Behind the face window of a robot's head sit a camera and two light-up eyes. They must see and shine out through a dark pane that hides everything else.

The head is a ball of 144 mm radius; take its centre as datum. The window, seen from the front, is a full oval 166 mm wide and 126 high, centred 13 mm below the datum. The pane goes in from behind and seats against a spherical face of 142.8 mm radius, cut into the head's wall. The seat's outline will be made to suit the pane.

The camera looks out 23 mm above the datum, and the eyes shine 17 mm below it, 30 mm either side of the middle. People touch the pane and wipe it with wet cloths. Supply 20 a year.

The pane needs to be dark, clear enough for a camera, and part of a ball. Tinted acrylic sheet formed over a ball gives all three, with one simple tool.

Its outer face has the seat's 142.8 mm radius, so it lies 1.2 mm under the head's surface. The wall is 2.3 mm and, on so shallow a cap, nearly even, so a changing thickness hardly bends the camera's view.

I trim it to a round cap 188 mm across and cut it straight above and below, 138 mm high. That laps the window by about 6 mm at top and bottom, 10 mm at the sides and 4.5 mm at the lower corners, for bonding from inside. There are no holes.

The lower corners set the cap's width. The round edge is cut flat across the back, so the wall tapers to nothing over the last 3.5 mm of radius. It is whole out to 90.5 mm from the datum, seen from the front, and the window's corners reach 89.5 mm. A cap 180 mm across would lap them by only 0.5 mm, and the window would bare the wall there down to about 0.4 mm, which can chip under a finger.

CAD program (CadQuery, mm):

```python
"""Visor."""

import math
import cadquery as cq

HEAD_Z, HEAD_R = 1455, 144
VISOR_Z = 1442
VISOR_H = 126
VISOR_R, VISOR_T, VISOR_RIM_R, VISOR_LAP = HEAD_R - 1.2, 2.3, 94, 6  # the rim's taper stays outside the window's lower corners

VISOR_BACK = -math.sqrt(VISOR_R ** 2 - VISOR_RIM_R ** 2)


def visor_blank():
    """A cap of a ball, cut straight above and below."""
    window = (
        cq.Workplane("YZ", origin=(VISOR_BACK, 0, VISOR_Z - HEAD_Z))
        .rect(400, VISOR_H + 2 * VISOR_LAP)
        .extrude(-60)
    )
    return cq.Workplane("XY").sphere(VISOR_R).intersect(window)


result = visor_blank().cut(cq.Workplane("XY").sphere(VISOR_R - VISOR_T))
```
